This is a light brace on the operator's side of a lifter's welded frame, between a horizontal pipe and the bearing sleeve below it. A heavy upright pipe beside it carries the lifted load; the brace isn't counted in the frame's strength.

Datum: the sleeve's axis.
- Sleeve: 60.3 mm outside diameter.
- Pipe: 32 mm outside diameter, parallel to the sleeve, its axis 80 mm straight above.
- Both ends are welded to the flanks that face the operator.
- Indoors, with splashed water.
- Quantity: 300 a year.

Since the upright pipe carries the lifted load, this brace can be a thin strip with two bends. It is laser-cut from 3 mm S235, 20 mm wide, and folded twice on the brake with an inner radius of 3 mm, equal to the sheet.

The strip stands 44 mm in front of the sleeve's axis and is 70 mm high. Its two legs turn back to meet the round surfaces: 28 mm long at the pipe, just at the height of the pipe's axis, and 16 mm at the sleeve, 12 mm above its axis. Each leg butts against a flank, so it can take a fillet above and below. Unequal legs let the upright part stay plumb although the sleeve is thicker than the pipe.

CAD program (OpenSCAD, mm):

```openscad
// Strap. Bent flat that braces the rail against the front of the sleeve; origin in its lower outer corner.

$fn = 96;

PIPE_D = 32;
SLEEVE_D = 60.3;
SHEET_T = 3;    // sheet thickness
SHEET_R = 3;    // inner radius of the folds
STRAP_W = 20;
STRAP_FRONT = 44;
STRAP_TOP = 82;
STRAP_FOOT = 12;
STRAP_TOP_LEG = STRAP_FRONT - PIPE_D / 2;
STRAP_FOOT_LEG = STRAP_FRONT - sqrt(pow(SLEEVE_D / 2, 2) - pow(STRAP_FOOT, 2));

height = STRAP_TOP - STRAP_FOOT;
t = SHEET_T;
eps = 0.01;

// Rectangle from the origin, with its two left corners rounded
module left_rounded(length, width, r) {
    hull() {
        for (y = [r, width - r])
            translate([r, y]) circle(r);
        translate([r, 0]) square([length - r, width]);
    }
}

module section() {
    difference() {
        left_rounded(STRAP_TOP_LEG, height, SHEET_R + t);
        // space between the legs
        translate([t, t]) left_rounded(STRAP_TOP_LEG, height - 2 * t, SHEET_R);
        // the foot leg is shorter than the top one
        translate([STRAP_FOOT_LEG, -eps]) square([STRAP_TOP_LEG, t + 2 * eps]);
    }
}

rotate([90, 0, 90])
    linear_extrude(height = STRAP_W, center = true)
        section();
```
